Under the deck of a robotic mower, this part presses a rubber keymat upward to keep rain out, and lets the owner read the display through the deck. Take z up from the mat's underside, in mm. The mat is 104 × 106, centred at y 22, and its sealing beads reach z 1.9 but must close to the deck's inner face at z 1.5; the deck's top is z 5, with a 65.6 × 17.6 opening at y −8. Fifteen keys of 10 × 7.5, pitched 15 × 13.5 about y 44, press switches on a circuit board at z −7.5, and the display ends at z −2.3. Eleven deck posts, 5 across and cored for 2.2 mm tapping screws with heads 1.8 high, end at z −3.2: x −28, 0 and 28 at y −25.5, 14 and 69.5, and x ±43 at y 44. Posts for board and display, 6.2 and 5 across, also pass at (±46, 44 ± 21) and (±37.5, −8 ± 15.5).

Pressing the mat and showing the display can be one job if the part is clear, so it is moulded in polycarbonate, with the lens polished in both mould halves. That saves a separate window and its joint.

A 2 mm plate backs the whole mat. The lens rises from it through the deck's opening and ends 0.2 mm below the deck's top. It is hollowed from below, so it stays 2 mm thick like the plate.

The beads need an even 0.4 mm squeeze. Eleven cups, 8.4 mm across, therefore hang from the plate round the keys and the lens. Their floors meet the ends of the deck's posts, so the posts set the squeeze and not the screws' torque. The cups end at z −5.2, which leaves 2.3 mm above the board for screw heads.

Each key has a 12 × 9.5 mm hole, 1 mm clear all round, so that it can sink.

CAD program (FreeCAD, mm):

```python
"""Keypad frame. Clear: it is the display's window, and presses the keymat against the deck until its eleven cups seat. z = 0 is the top of its plate, which is the mat's underside; TOP_Z, MAT_Z and FRAME_SEAT are heights above the ground."""

import math
import FreeCAD as App
import Part
from FreeCAD import Vector

TOP_Z = 206
KEYS, KEY_PITCH, KEY, KEY_Y = (5, 3), (15, 13.5), (10, 7.5), 44
KEY_SCREWS = (46, 21)
DISPLAY_Y = -8
DISPLAY_SCREWS = (37.5, 15.5)
LENS = (65, 17)
KEYPAD = (104, 106)
KEYPAD_Y = 22
MAT_Z = 201
FRAME_SCREWS, FRAME_SEAT = [(x, y) for y in (-25.5, 14, 69.5) for x in (-28, 0, 28)] + [(x, KEY_Y) for x in (-43, 43)], 197.8


def tan(degrees):
    return math.tan(math.radians(degrees))


def corners(dx, dy, x=0, y=0):
    return [(x + a * dx, y + b * dy) for b in (-1, 1) for a in (1, -1)]


def peg(d, z0, z1, at=(0, 0), draft=0.0):
    """A round boss or core pin, d across at z0; with draft it narrows toward z1."""
    base, axis = Vector(*at, z0), Vector(0, 0, z1 - z0)
    high = abs(z1 - z0)
    if draft:
        return Part.makeCone(d / 2, d / 2 - high * tan(draft), high, base, axis)
    return Part.makeCylinder(d / 2, high, base, axis)


def rounded(size, at, z, r, grow=0.0):
    """A rectangle centred on at, with corners of radius r, grown outward."""
    radius = r + grow
    dx, dy = size[0] / 2 - r, size[1] / 2 - r
    arcs = []
    for a, b, start in ((1, 1, 0), (-1, 1, 90), (-1, -1, 180), (1, -1, 270)):
        centre = Vector(at[0] + a * dx, at[1] + b * dy, z)
        turns = [math.radians(start + t) for t in (0, 45, 90)]
        arcs.append([centre + Vector(radius * math.cos(t), radius * math.sin(t), 0) for t in turns])
    edges = []
    for arc, then in zip(arcs, arcs[1:] + arcs[:1]):
        edges += [Part.Arc(*arc).toShape(), Part.LineSegment(arc[2], then[0]).toShape()]
    return Part.Wire(edges)


def slab(size, at, z0, z1, draft=0.0, r=1.0, grow=0.0):
    """That rectangle raised from z0 to z1; with draft it narrows toward z1."""
    bottom = rounded(size, at, z0, r, grow)
    if not draft:
        return Part.Face(bottom).extrude(Vector(0, 0, z1 - z0))
    return Part.makeLoft([bottom, rounded(size, at, z1, r, grow - abs(z1 - z0) * tan(draft))], True, True)


def key_places():
    return [(KEY_PITCH[0] * (i - (KEYS[0] - 1) / 2), KEY_Y + KEY_PITCH[1] * (j - (KEYS[1] - 1) / 2)) for j in range(KEYS[1]) for i in range(KEYS[0])]


def keypad_holes(z0, z1):
    return [*(peg(6.7, z0, z1, p, 1) for p in corners(*KEY_SCREWS, 0, KEY_Y)), *(peg(5.5, z0, z1, p, 1) for p in corners(*DISPLAY_SCREWS, 0, DISPLAY_Y))]


seat = FRAME_SEAT - MAT_Z
frame = slab(KEYPAD, (0, KEYPAD_Y), 0, -2, r=4)
frame = frame.fuse([slab(LENS, (0, DISPLAY_Y), -1, TOP_Z - MAT_Z - 0.2, 2, 2)] + [peg(8.4, -1, seat - 2, p, 1) for p in FRAME_SCREWS]).removeSplitter()
frame = frame.cut([slab(LENS, (0, DISPLAY_Y), -3, TOP_Z - MAT_Z - 2.2, 2, 3, -1.9), *(slab(KEY, p, -3, 1, r=2, grow=1) for p in key_places()), *keypad_holes(1, -3)])
frame = frame.cut([peg(5.5, 1, seat, p, 1) for p in FRAME_SCREWS])
frame = frame.cut([peg(2.5, 0, seat - 3, p) for p in FRAME_SCREWS])

result = frame.removeSplitter()
Part.show(result)
```
